A link pulls two swinging arms of a manual tube bender through this part. Heights are in mm from the lower arm's top face.

- Lower arm: -12 to 0. Upper arm: 22.6 to 34.6. Both have 18 mm holes. The part must keep that gap and not drop through.
- Two release plates slide across it in slots 18.6 mm wide, at -17.9 to -13.9 and at 34.9 to 38.9.
- The link has a bronze bush of 18 mm bore, at 41 to 56. It swings on the part at every pull and must not lift off.
- On the largest tube the link pulls sideways with 3,900 N m / 0.526 m = 7.4 kN.
- Between the arms a 25 mm spacer stands 29 mm away, from axis to axis.
- The link's bush is greased by hand. The machine is used daily in a dry workshop.
- We make 500 machines a year, with one in each.

The link pulls above both arms, so the pin is bent over the upper one. From the middle of the bush to the middle of that arm is 19.9 mm, and 7.4 x 19.9 = 147 N m. On a 17.9 mm pin this gives 147,000 / 563 = 261 N/mm². Mild steel would yield, so I use 42CrMo4. It is hardened and ground, since bush and plates rub on it.

A 25 mm shoulder, 22.6 mm long, sits between the arms. It sets their gap and stops the pin from dropping through. It also leaves 4 mm to the spacer's side.

Both ends are 17.9 mm in diameter, a running fit in 18 mm holes. The lower one is 19 mm long and reaches 1.1 mm past the release plate. The upper one is 38 mm long and carries the arm, the second plate and the link. Near its tip a groove takes a snap ring that keeps the link on. The groove lies beyond the load.

The pin is turned from bar, one end in each set-up.

The model, in OpenSCAD:

```openscad
// Driven pin.

$fn = 96;

BAR = 25;
PLATE = 12;
RUN_FIT = 0.1;
END_PLAY = 1.3;  // from a face to the middle of its snap ring
EDGE = 0.5;
WHEEL_RING = 5;
THIN_RING = 3;
WHEEL_PLAY = 0.6;
Z_LOWER_BAR = 803;
Z_LOWER_ROCKER = Z_LOWER_BAR + BAR + THIN_RING;
Z_WHEEL = Z_LOWER_ROCKER + PLATE + WHEEL_RING;
Z_TABLE = Z_WHEEL + PLATE;
Z_UPPER_ROCKER = Z_TABLE + WHEEL_RING + WHEEL_PLAY;
PIN_D = 18;
SPACER_D = 25;
ROCKER_GAP = Z_UPPER_ROCKER - Z_LOWER_ROCKER - PLATE;
DRIVEN_ENDS = [19, 38];  // journals below and above the shoulder
BUSH_FLANGE = [30, 3];
LINK_BOSS_H = 53;
LINK_RING = LINK_BOSS_H + BUSH_FLANGE[1] + END_PLAY;

module sleeve(d, length) {
    rotate_extrude()
        polygon([
            [0, 0],
            [d / 2 - EDGE, 0],
            [d / 2, EDGE],
            [d / 2, length - EDGE],
            [d / 2 - EDGE, length],
            [0, length]
        ]);
}

// The wire of a DIN 7993 A snap ring.
function ring_wire(d) = d < 20 ? 1.6 : d <= 30 ? 2 : 2.5;

module ring_groove(d, z) {
    translate([0, 0, z])
        rotate_extrude()
            translate([round(d) / 2 + RUN_FIT, 0])
                circle(r = ring_wire(d) / 2 + RUN_FIT);
}

module pin() {
    difference() {
        union() {
            translate([0, 0, -DRIVEN_ENDS[0]])
                sleeve(PIN_D - RUN_FIT, ROCKER_GAP + DRIVEN_ENDS[0] + DRIVEN_ENDS[1]);
            sleeve(SPACER_D, ROCKER_GAP);
        }
        ring_groove(PIN_D, LINK_RING);
    }
}

pin();
```
